- Lies between a coiled polymer muscle and the electric heater wrapped round it on three sides.
- Muscle: a row of coils, up to 4.4 wide in all, with 8.8 between the axes of rear and front coil. Fully contracted, the coils are 19.4 long; they must slide freely. Mm throughout.
- Heater: a bare conductive channel at 12 V and 105 °C, glued to the outside of this part, 18.5 long.
- The front stays open so that the muscle can be seen.
- Above it, the muscle's moving end comes down to 20.9 from the lower end of the coils.
- Heat has to get through quickly: the muscle should act within a minute.
- 30 a year.

Two wishes pull against each other: insulate at 12 V, and let heat through. A thin cloth does both. PTFE-coated glass cloth, 0.15 mm thick, bears far more than 105 °C and is slippery for the moving coils. Glue does not hold on plain PTFE, so the cloth is bought with one face etched for bonding, and that face goes outward, to the heater. It is cut flat with a knife, never with a laser, which drives poisonous fumes out of PTFE. It is then folded cold round a bar 5 mm wide with rounded edges, as heat would spoil the etched face, and held there with the heater until the glue has set, so it needs no mould.

The channel is 5 mm wide inside, leaving 0.3 mm beside the widest coils. Its rear corners have a 1.5 mm radius, which the cloth folds round without creasing. The sides reach 11 mm forward of the rear coil's axis, so they just cover the front coil.

It is 19.5 mm long: the contracted coils lie wholly inside, and the muscle's end still stops 1.4 mm short of it. That is also 0.5 mm more than the heater at each end, so no fibre can touch a live edge.

CAD program (build123d, mm):

```python
"""Heater liner. Insulates the heater from the muscle, and stands over its edges"""

from build123d import *

BUNDLE = 8.8
TROUGH_W, TROUGH_R, TROUGH_L, TROUGH_RIM = 5, 1.5, 19.5, BUNDLE + 2.2  # inside the liner
SKIN_T, FABRIC_T, FABRIC_MARGIN, STRIP_T, STRIP_W = 0.15, 0.3, 0.5, 0.1, 1.5
HEATER_L = TROUGH_L - 2 * FABRIC_MARGIN


def level(z=0):
    return Plane.XY.offset(z)


def outline(plane, corners, grow=0):
    """A polygon of corners (u, v) or (u, v, radius)."""
    with BuildSketch(plane) as sketch:
        points = [c[:2] for c in corners]
        area = sum(a[0] * b[1] - a[1] * b[0] for a, b in zip(points, points[1:] + points[:1]))
        Polygon(*(points if area > 0 else points[::-1]), align=None)
        for u, v, *radius in corners:
            if radius:
                fillet(sketch.vertices().sort_by_distance((u, v, 0))[0], radius[0])
        if grow:
            offset(amount=grow)
    return sketch.sketch


def trough(under, thickness, length, rim):
    """One layer of the open channel that wraps a muscle on three sides, outside layers that are together so thick."""
    half, radius = TROUGH_W / 2 + under, TROUGH_R + under
    with BuildPart() as layer:
        for more, mode in ((thickness, Mode.ADD), (0, Mode.SUBTRACT)):
            out = half + more
            extrude(outline(level(), [(out, -rim), (out, out, radius + more), (-out, out, radius + more), (-out, -rim)]), length, mode=mode)
    return layer.part


LAYERS = {"liner": (0, SKIN_T, TROUGH_L, TROUGH_RIM), "heater": (SKIN_T, FABRIC_T, HEATER_L, TROUGH_RIM - FABRIC_MARGIN),
          "strip": (SKIN_T + FABRIC_T, STRIP_T, STRIP_W, TROUGH_RIM - FABRIC_MARGIN)}

result = trough(*LAYERS["liner"])
```
